Low on each side of a chair, a bar joins the front leg to the back post and keeps their feet from spreading. The piece here is for the right side.

- The leg's rear face and the post's front face are parallel, 318 mm apart.
- The post's centreline lies 30 mm nearer the chair's middle than the leg's.
- Both faces have a round-ended mortise on their centreline, 26 mm tall, 10 wide and 21 deep, centred 104 mm above the floor.
- Leg and post are each 32 mm wide.
- The mortises point straight fore and aft, and the side is closed in that direction.
- The chair is dragged and tipped; no test load is counted on this bar.
- The left side needs the mirrored shape. Together they come to 600 a year.

The post stands 30 mm further in than the leg, so the bar runs at 5.4 degrees to the mortises. I mitre both ends to lie flat on leg and post, and set the tenons square to those ends. They then slide in along the direction in which the side closes.

The bar is cherry, 40 mm tall and 18 mm thick, sawn from straight stock with its edges eased to 3 mm. The tenons are 25.8 mm high, 9.8 thick and 20 long. They leave 0.2 mm for glue in width and height, and shoulders of 7 mm above and below to hide the mortise.

The section and tenons are symmetrical about mid-height, and there are no marks or holes on one face only. Turned upside down, the right bar therefore becomes the left one, and all 600 are made in one jig setting.

The model, in FreeCAD:

```python
"""Side stretcher. The right one; turned over, it is the left one.

The origin is the middle of the bar, 104 mm above the floor. Y runs along the bar to the post, X outward, Z up.
"""

import math
import FreeCAD as App
import Part
from FreeCAD import Vector

WIDTH = 432
BACK_WIDTH = 372
LEG_W, LEG_D = 32, 34  # the posts are as wide as the legs
EDGE_R = 3  # eased edges
POST_Y = 352
STRETCHER_T = 18
SIDE_STRETCHER_H = 40
TENON_T, TENON_L, SHOULDER = 10, 20, 7
GLUE_PLAY = 0.2
LEAD_IN = 1
LEG_X, POST_X = (WIDTH - LEG_W) / 2, (BACK_WIDTH - LEG_W) / 2
SPLAY = math.atan2(LEG_X - POST_X, POST_Y - LEG_D)
SIDE_L = math.hypot(LEG_X - POST_X, POST_Y - LEG_D)
FRONT, REAR = -1, 1


def side_end(end):
    x_dir = Vector(0, 0, 1)
    normal = Vector(end * math.sin(SPLAY), end * math.cos(SPLAY), 0)
    return App.Placement(
        Vector(0, end * SIDE_L / 2, 0),
        App.Rotation(x_dir, normal.cross(x_dir), normal, "ZXY"),
    )


def tenon(height, length=TENON_L):
    r = (TENON_T - GLUE_PLAY) / 2
    x = (height - 2 * SHOULDER - GLUE_PLAY) / 2 - r
    outline = Part.Wire([
        Part.LineSegment(Vector(-x, -r, 0), Vector(x, -r, 0)).toShape(),
        Part.Arc(Vector(x, -r, 0), Vector(x + r, 0, 0), Vector(x, r, 0)).toShape(),
        Part.LineSegment(Vector(x, r, 0), Vector(-x, r, 0)).toShape(),
        Part.Arc(Vector(-x, r, 0), Vector(-x - r, 0, 0), Vector(-x, -r, 0)).toShape(),
    ])
    body = Part.Face(outline).extrude(Vector(0, 0, length))
    tip = [e for e in body.Edges if e.CenterOfMass.z > length - LEAD_IN]
    return body.makeChamfer(LEAD_IN, tip)


def side_bar(thickness, height):
    """Its ends are mitred to lie flat on leg and post."""
    x, y = thickness / 2, SIDE_L / 2
    skew = x * math.tan(SPLAY)
    z = -height / 2
    outline = Part.makePolygon([
        Vector(-x, -y + skew, z),
        Vector(x, -y - skew, z),
        Vector(x, y - skew, z),
        Vector(-x, y + skew, z),
        Vector(-x, -y + skew, z),
    ])
    bar = Part.Face(outline).extrude(Vector(0, 0, height))
    long_edges = [e for e in bar.Edges if abs(e.tangentAt(e.FirstParameter).y) > 0.999]
    return bar.makeFillet(EDGE_R, long_edges)


result = side_bar(STRETCHER_T, SIDE_STRETCHER_H)
for end in (FRONT, REAR):
    end_tenon = tenon(SIDE_STRETCHER_H)
    end_tenon.Placement = side_end(end)
    result = result.fuse(end_tenon)
result = result.removeSplitter()
Part.show(result)
```
